This right wall of a mobile robot joins floor and top plate; 60 a year. From the floor midway between the drive wheels (x rearward, y right, z up), it spans z 108 to 372, its outer face at y 100. A 180 mm wide battery slides past inside, its underside at z 114.5. M6 joints hold the drive module (x -15, 48, 111, z 292; x -124, 113, z 128, 156) and the load above (y 83, x -200, -60, 110, 250). M5 joints hold the battery door (x 300, y 114, z 140, 305), a tray inside (x -150, 220, z 324) and the battery's stop (x -124, z 245, 282). At z 347 come 25 mm grommets at x -110, 256, and a 20 mm socket at x 50 with four M3 screws on a 30 mm circle. A laser needs z 181 to 229 free ahead of x -143; the 3 mm plates right below and above this slot pass through the wall too, and end at x -138. Loads: 400 N down, 250 N lengthwise.

Most of the task is holding many fasteners in their places, so one folded sheet does it: 3 mm 5052, laser-cut and bent with 3 mm inner radii. Two inward flanges, 27 mm wide, lie on the floor plate and under the top plate. The lower one ends at z 111, 3.5 mm under the battery. Six rivets hold it down. A third flange turns outward at x 300 for the door's screws, so the tunnel's mouth stays open.

Strength is no issue: where the laser's notch leaves 437 mm of wall, 400 N gives 0.3 MPa of compression. The load's screws stand 15.5 mm inside the sheet's middle, so it can also bend the wall: 400 x 15.5 / (437 x 3² / 6) = 9.5 MPa. The 250 N lengthwise, taken at the top plate, 196 mm above the notch's lower edge, adds 250 x 196 / (3 x 437² / 6) = 0.5 MPa. 5052-H32 yields at about 190 MPa. The thickness serves the fasteners. M6 and M5 nuts are pressed into the sheet, as are three M6 studs in the 6 mm holes at z 292; the tray and the battery's stop bring their own nuts. The socket's M3 threads are tapped straight into it, six turns deep. The notch runs from z 176 to 234, 5 mm clear of the scan on both sides, and back to x -137, so the slot's two plates, with 2 mm to spare below and above, and the screen behind the laser can pass.

The part in build123d (millimetres):

```python
"""Tunnel wall right."""

from build123d import *

SLOT_Z = (181, 229)  # laser slot
FLOOR_Z, FLOOR_T, TOP_Z, TOP_T = 100, 8, 372, 6
FLOOR_TOP = FLOOR_Z + FLOOR_T
WALL_Y, WALL_T, WALL_X, WALL_FLANGE_Y = 100, 3, (-250, 300), 73
WALL_IN = WALL_Y - WALL_T
BAFFLE = ((-141, 176), (-116, 229))
BAR_AT = (25, 95)
BAR_H = 15
BATTERY_X = (-105, 286)
PAN_Z = 312
CABLE_Z = 347
PLATE_TOP = TOP_Z + TOP_T
COMPUTER_X = -110
SERVO_X = 50
CHARGE_LEAD_AT = (256, 118)
BRACKET_T = 5
UP = (0, 0, 1)
REAR = (1, 0, 0)
RIGHT = (0, 1, 0)
SIDES = (-1, 1)
CUT = Mode.SUBTRACT
HANGING = (Align.CENTER, Align.CENTER, Align.MAX)
CLEAR = {3: 3.4, 4: 4.5, 5: 5.5, 6: 6.6}
CLINCH_HOLE = {3: 4.2, 4: 5.4, 5: 6.4, 6: 8.7}


def site(x, y, z, out=UP):
    """The place of a fastener: where its head bears, and the way the head faces."""
    return Location(Plane((x, y, z), z_dir=out))


def sunk(sites, depth):
    return [s * Pos(0, 0, -depth) for s in sites]


def on(places, sites):
    return [place * s for place in places for s in sites]


def circle_of(pcd, count, z, start=0):
    return [Rot(0, 0, start + 360 / count * k) * Pos(pcd / 2, 0, z) for k in range(count)]


def holes(sites, d, depth, start=0):
    with Locations(*sunk(sites, start)):
        Cylinder(d / 2, depth, align=HANGING, mode=CUT)


def across(axis, at):
    """The sketch plane square to an axis: (y, z) for x, (x, z) for y, (x, y) for z."""
    return {"x": Plane.YZ.offset(at), "y": Plane.XZ.offset(-at), "z": Plane.XY.offset(at)}[axis]


def outline(corners):
    """A polygon; a third number rounds that corner."""
    with BuildSketch() as sketch:
        with BuildLine():
            Polyline(*[c[:2] for c in corners], close=True)
        make_face()
        for corner in corners:
            if len(corner) > 2:
                fillet(sketch.vertices().sort_by_distance((*corner[:2], 0))[0], corner[2])
    return sketch.sketch


def prism(corners, axis, start, end, mode=Mode.ADD):
    extrude(across(axis, start) * outline(corners), amount=end - start, dir={"x": REAR, "y": RIGHT, "z": UP}[axis], mode=mode)


def block(x, y, z, r=0, axis="z", mode=Mode.ADD):
    """A box between three pairs of limits, its edges along one axis rounded."""
    (u, v), w = {"x": ((y, z), x), "y": ((x, z), y), "z": ((x, y), z)}[axis]
    prism([(u[i], v[j], r) if r else (u[i], v[j]) for i, j in ((0, 0), (1, 0), (1, 1), (0, 1))], axis, *w, mode)


def pm(half, middle=0):
    return (middle - half, middle + half)


def folded(points, t, axis, start, end, r=None):
    """Folded sheet: one face runs through the points, the metal lies to its left, and bends have the inner radius r."""
    r = r or t
    points = [Vector(*p) for p in points]
    ways = [(b - a).normalized() for a, b in zip(points, points[1:])]
    near, far = [], []
    for point, a, b in zip(points, [ways[0], *ways], [*ways, ways[-1]]):
        inner = point + Vector(-a.Y - b.Y, a.X + b.X) * (t / (1 + a.dot(b)))
        turn = a.cross(b).Z
        radii = ((), ()) if abs(turn) < 1e-9 else ((r + t,), (r,)) if turn > 0 else ((r,), (r + t,))
        near.append((point.X, point.Y, *radii[0]))
        far.append((inner.X, inner.Y, *radii[1]))
    prism(near + far[::-1], axis, start, end)


WALL_RIVETS = [site(x, s * 84, FLOOR_TOP + WALL_T) for s in SIDES for x in (-195, -120, -20, 80, 180, 265)]
BATTERY_DOOR_SCREWS = [site(WALL_X[1], s * 114, z, REAR) for s in SIDES for z in (140, 305)]
BATTERY_STOP_SCREWS = [site(BATTERY_X[0] - 19, s * WALL_Y, z, (0, s, 0)) for s in SIDES for z in (245, 282)]
PAN_SCREWS = [site(x, s * WALL_Y, PAN_Z + 12, (0, s, 0)) for s in SIDES for x in (-150, 220)]
WALL_GROMMETS = [site(x, s * WALL_Y, CABLE_Z, (0, s, 0)) for s in SIDES for x in (COMPUTER_X, CHARGE_LEAD_AT[0])]
DRIVE_SOCKETS = [Location(Plane((SERVO_X, s * WALL_Y, CABLE_Z), REAR, (0, s, 0))) for s in SIDES]
SOCKET_SCREW = circle_of(30, 4, 3, 45)  # M23 flange socket
BAR_SCREW = [site(x, -12, BAR_H) for x in (-225, -85, 85, 225)]
BARS = [Pos(BAR_AT[0], s * BAR_AT[1], PLATE_TOP) * Rot(0, 0, 90 - 90 * s) for s in SIDES]
BRACKET_Y = WALL_Y + BRACKET_T
DRIVE_NUTS = [site(x, s * BRACKET_Y, 292, (0, s, 0)) for s in SIDES for x in (-15, 48, 111)]
DRIVE_SCREWS = [site(x, s * BRACKET_Y, z, (0, s, 0)) for s in SIDES for x in (-124, 113) for z in (128, 156)]

with BuildPart() as p:
    folded([(WALL_FLANGE_Y, FLOOR_TOP), (WALL_Y, FLOOR_TOP), (WALL_Y, TOP_Z), (WALL_FLANGE_Y, TOP_Z)], WALL_T, "x", WALL_X[0], 280)
    folded([(270, WALL_IN), (WALL_X[1], WALL_IN), (WALL_X[1], 126)], WALL_T, "z", 120, 330)
    block((-300, BAFFLE[0][0] + 4), pm(30, WALL_Y), (SLOT_Z[0] - 5, SLOT_Z[1] + 5), 3, "y", CUT)
    holes(WALL_RIVETS, 5.1, WALL_T)
    holes(on(BARS, BAR_SCREW), CLINCH_HOLE[6], 30)
    holes(DRIVE_SCREWS, CLINCH_HOLE[6], 10)
    holes(DRIVE_NUTS, 6, 10)
    holes(PAN_SCREWS + BATTERY_STOP_SCREWS, CLEAR[5], WALL_T)
    holes(BATTERY_DOOR_SCREWS, CLINCH_HOLE[5], 6)
    holes(WALL_GROMMETS, 25, WALL_T)
    holes(DRIVE_SOCKETS, 20.5, WALL_T)
    holes(on(DRIVE_SOCKETS, SOCKET_SCREW), 3, 10)

result = p.part
```
